In a 1000 A switch, two parallel copper blades 50 mm wide grip a fixed contact, and an M8 bolt with a 270 N spring squeezes them. One of these plates lies outside each blade, to bring the force in over the contact and to add magnetic grip in a short circuit. From the bolt's axis, the contact begins 7 mm towards the blade's tip, and the tip is at 33. The plate stands on three bought round-head rivets with 6 mm shanks and 10.5 mm heads. The other way, 35 mm from the bolt, is the floor of a moulded cap that the plate must keep from sliding out. The cap's dish leaves 50 mm of width there, and its rim is 23 mm from the bolt. The yearly need is 12,000.

Magnetic grip asks for steel, and 12,000 a year pays for a stamping tool. The plate is 3 mm mild steel, zinc-plated, in the form of a T.

The ears carry two rivets 25 mm towards the tip and 26 apart, so they press on the blade right over the contact. The third sits 27 mm the other way; three points always bear, even on a blade that isn't quite flat. The ears end level with the blade's tip. The tail runs 35 mm back to the cap's floor, and at 32 mm wide it fits inside the dish.

Between its supports the plate bends by 270 x 25 x 27 / 52 = 3.5 Nm. At the 8.5 mm bolt hole that is about 100 MPa, well below yield. The rivet holes are 6.2 mm and keep nearly 5 mm of steel round them, enough for a clean punch.

CAD program (build123d, mm):

```python
"""Lock plate. Its tail keeps the end cap on its seat, and so the blades in the bushing."""

from build123d import *

CLEAR = {8: 8.5, 10: 11, 12: 13, 16: 17.5}  # bolt holes
CAP_T = 8
CAP_X = 138
CLAMP_X = 181
LOCK_W, LOCK_T, EAR_R, EAR_PITCH, EAR_HOLE, EAR_X = 32, 3, 8, 26, 6.2, 25
HEEL_X = 154
SIDES = (-1, 1)


def tee_plate(tail, *holes):
    """Stands on studs that bring the spring's force in over the tongue; in a fault the pair attract each other."""
    with BuildPart() as plate:
        with BuildSketch() as outline:
            with Locations((-tail, 0)):
                RectangleRounded(tail + EAR_X, LOCK_W, LOCK_T / 2, align=(Align.MIN, Align.CENTER))
            with Locations((EAR_X, 0)):
                SlotCenterToCenter(EAR_PITCH, 2 * EAR_R, rotation=90)
            fillet(outline.vertices().filter_by_position(Axis.X, 0, EAR_X - 1), LOCK_T / 2)
        extrude(amount=LOCK_T)
        Hole(CLEAR[8] / 2)
        with Locations(*[(EAR_X, s * EAR_PITCH / 2) for s in SIDES], *holes):
            Hole(EAR_HOLE / 2)
    return plate.part


result = tee_plate(CLAMP_X - CAP_X - CAP_T, (HEEL_X - CLAMP_X, 0))
```
